- Holds the end of a 34.5 mm cable conduit on top of a machine base. The conduit flexes with every machine cycle and tugs at its fitting.
- Base: a 50 mm round opening in a flat deck, with four M5 threads on 44 x 44 mm about its centre.
- Conduit fitting: M36 x 1.5 thread, 12 mm long, under a 42 mm collar. Its locknut is 6 mm thick and 41 mm across flats.
- Fitting and locknut are put on at the bench; the set then drops into the opening from above.
- Yearly need: 300.
- Surroundings: oil mist, metal dust.

Fitting and locknut arrive as one set, so they need a carrier of their own that screws down from above. The nut measures 47 mm over its corners and passes the 50 mm opening.

I cut the carrier from 3 mm S235 by laser, then tumble and paint it. Plate and nut use 9 of the fitting's 12 mm of thread, so the nut is fully engaged. The centre hole is 36.5 mm.

The plate is 60 mm square with 3 mm corners, which covers the opening and leaves 8 mm from each screw's centre to the edge. The M5 heads clear the fitting's collar by about 5 mm.

The part in FreeCAD (millimetres):

```python
"""Hose plate."""

import FreeCAD as App
import Part
from FreeCAD import Vector

HOSE_PLATE = 60
HOSE_PLATE_T = 3
CLEARANCE = {3: 3.4, 4: 4.5, 5: 5.5, 6: 6.6, 8: 9, 10: 11, 12: 13.5}


def grid(size, z, x=0, y=0):
    return [Vector(x + i * size[0] / 2, y + j * size[1] / 2, z) for i, j in ((-1, -1), (1, -1), (1, 1), (-1, 1))]


def block(xs, ys, zs, r):
    """A box between these limits, its upright edges rounded by r."""
    height = zs[1] - zs[0]
    box = Part.makeBox(xs[1] - xs[0], ys[1] - ys[0], height, Vector(xs[0], ys[0], zs[0]))
    upright = [e for e in box.Edges if e.BoundBox.ZLength > height / 2]
    return box.makeFillet(r, upright)


def about(size, middle=0):
    return (middle - size / 2, middle + size / 2)


HOSE_SCREWS = grid((44, 44), 0)

plate = block(about(HOSE_PLATE), about(HOSE_PLATE), (0, HOSE_PLATE_T), 3)
plate = plate.cut(Part.makeCylinder(36.5 / 2, HOSE_PLATE_T))
for spot in HOSE_SCREWS:
    plate = plate.cut(Part.makeCylinder(CLEARANCE[5] / 2, HOSE_PLATE_T, spot))

result = plate
Part.show(result)
```
